Two slides in our bench instrument run freely when the power is off, and would hammer their end stops in a van. Design one transport lock that fits both. Each instrument takes two, so 1200 a year.

At either place, a level fixed plate has an M4 thread 12 mm from the slide's upright end face. The slide has an M4 thread in that face, 17 mm above the plate. Other parts begin 19 mm from the face, so the lock must end before that.

Each slide weighs at most 1.5 kg. With the crate stood on end, the lock holds 15 N along the slide's travel; transport shocks will be tested.

The user removes both locks before first use, and must not overlook them. They are then stored upright inside the instrument, one behind the other on threads 24 mm apart, ready for the next move.

Two threaded faces at a right angle need only a bent strip between them. It is laser-cut from 2 mm galvanised steel and bent once, so no tool has to be made for it.

- **Legs:** the foot is 18 mm long, which stays inside the 19 mm limit and also fits the 24 mm storage pitch. The upright is 24 mm high.
- **Holes:** both are 4.5 mm, 12 mm from the upright's outer face and 17 mm above the foot's underside. The half millimetre of play absorbs small errors in the slide's position. Both holes lie well clear of the bend, so they stay round and the screw heads sit flat.
- **Strength:** 15 N at 17 mm gives 255 N mm. The weakest section is the foot beside its hole, 9.5 mm wide: 255 / (9.5 x 2² / 6) = 40 MPa, far below yield.
- **Bend:** the inner radius is 2 mm, one thickness.
- **Colour:** red paint, so that each lock stands out once its door is open. Paint alone does not keep anyone from switching on with a lock in place: one lock sits behind the shut front flap, the other behind the screwed-down side door. Each instrument must therefore ship with a red label stuck over its power switch, saying that two red locks come out first, and where they are.

The part in CadQuery (millimetres):

```python
"""Shipping angle."""

import cadquery as cq

CLEAR = {2.5: 2.9, 2.9: 3.4, 3: 3.4, 4: 4.5, 6: 6.6}  # clearance holes

BRACKET_T = 2
SHIP_LINE, SHIP_FOOT, SHIP_HEIGHT = [(18, 0), (0, 0), (0, 24)], 12, 17


def make_shipping_angle():
    t, width = BRACKET_T, 14
    inner_face = [(t, 24), (t, t), (18, t)]
    return (
        cq.Workplane("XZ")
        .polyline(SHIP_LINE + inner_face)
        .close()
        .extrude(width / 2, both=True)
        # bent to an inner radius of one thickness
        .edges(cq.selectors.NearestToPointSelector((t, 0, t)))
        .fillet(t)
        .edges(cq.selectors.NearestToPointSelector((0, 0, 0)))
        .fillet(2 * t)
        .copyWorkplane(cq.Workplane("XY", origin=(0, 0, t)))
        .pushPoints([(SHIP_FOOT, 0)])
        .hole(CLEAR[4], t)
        .copyWorkplane(cq.Workplane("YZ", origin=(t, 0, 0)))
        .pushPoints([(0, SHIP_HEIGHT)])
        .hole(CLEAR[4], t)
    )


result = make_shipping_angle()
```
